An underwater robot needs lift low down at its sides, from a block in an open pocket of the chassis. Datum: robot centre and floor; x outward, y lengthwise, z up, in mm.

- Pocket: back wall at x 152, floor at z 16.4 there, falling to 15.9 at the mouth, x 202. One rib faces it at y 62.8, up to z 56; another ends at y 109.2, at z 46 to 50; a third lies overhead at z 68, from y 82 on. All have root radii of 0.8 at the back wall, where these sizes hold; outward their faces draw back by 0.5°, which is 0.4 mm at x 198.
- Nothing may stand out beyond x 200.
- Lift: at least 0.9 N, kept at 5 m depth.
- It goes in by hand from outside and stays without glue or fasteners.
- Chlorinated or salt water.
- 80,000 a year.

To give lift for years the block must not soak, so it is closed-cell foam, foamed in a shut mould.

It holds itself by squeeze. At x 155, where it is thickest, the body is 48 mm wide in a gap of 46.4, and 53.3 mm high under a rib that leaves 51.6. That is 1.6 mm of squeeze across and 1.7 mm in height, easy to push in by hand. Outward the block narrows and the pocket widens, so that the squeeze fades to nothing at x 198: the inner half does the holding.

From x 155 to 198 it has a slight draft, narrowest at the outer end. The last 3 mm toward the back wall taper at 40°, which starts the block between the ribs and keeps it off their root radii. The edges are rounded by 3 mm, and one upper corner is cut off, 15 by 10 mm.

The volume is about 110 cm³. At a density of 0.05 that lifts 110 × 0.95 = 105 g, or about 1 N, a little less once it is squeezed.

That is at the surface. At 5 m the water adds 0.05 MPa to the air's 0.1, and a foam so soft that only its gas resists would shrink by a third and lift 0.67 N, which is too little. So the foam must lose no more than 5 % of its volume at 0.05 MPa: it then lifts 104.5 − 5.5 = 99 g, or 0.97 N, and keeps about half its squeeze. A stiffer grade may have a density of up to 0.08, which leaves 0.94 N. A sample must be weighed under water at that pressure before the grade is settled.

The part in FreeCAD (millimetres):

```python
"""Foam block A."""

import math

import FreeCAD as App
import Part
from FreeCAD import Vector

THICK_WALL = 3
DRAFT = 0.6
SIDE_X = 152
FLOOR_Z = 13.5
FLOOR_TOP = FLOOR_Z + THICK_WALL
HOOK_TOP = 71
FOAM_Y, FOAM_X0, FOAM_X1 = (62, 110), SIDE_X + 3, 198


def outline(x, corners, radius, inset=0):
    """A wire at x through corners (y, z), rounded by radius, with its walls moved inward by the inset."""
    points = [Vector(x, y, z) for y, z in corners]
    normals = []
    for k, p in enumerate(points):
        along = points[(k + 1) % len(points)] - p
        normals.append(along.cross(Vector(1, 0, 0)).normalize())
    r = radius - inset
    turns = []
    for k, p in enumerate(points):
        n0, n1 = normals[k - 1], normals[k]
        centre = p - (n0 + n1) * (radius / (1 + n0.dot(n1)))
        middle = (n0 + n1).normalize()
        turns.append((centre + n0 * r, centre + middle * r, centre + n1 * r))
    edges = []
    for turn, following in zip(turns, turns[1:] + turns[:1]):
        edges.append(Part.Arc(*turn).toShape())
        edges.append(Part.LineSegment(turn[-1], following[0]).toShape())
    return Part.Wire(edges)


def make_foam_block_a():
    """Squeezed between the pocket's floor and three ribs; its cut corner goes up and toward the robot's middle, and its tapered nose clears the ribs' roots."""
    y0, y1 = FOAM_Y
    corners = [(y0, FLOOR_TOP - 1), (y1, FLOOR_TOP - 1), (y1, HOOK_TOP - 2.2), (y0 + 15, HOOK_TOP - 2.2), (y0, HOOK_TOP - 12)]
    section = outline(FOAM_X0, corners, 3)
    back = outline(FOAM_X1, corners, 3, (FOAM_X1 - FOAM_X0) * math.tan(math.radians(DRAFT)))
    nose = outline(SIDE_X, corners, 3, (FOAM_X0 - SIDE_X) * math.tan(math.radians(40)))
    block = Part.makeLoft([section, back], True, True)
    return block.fuse(Part.makeLoft([nose, section], True, True)).removeSplitter()


result = make_foam_block_a()
Part.show(result)
```
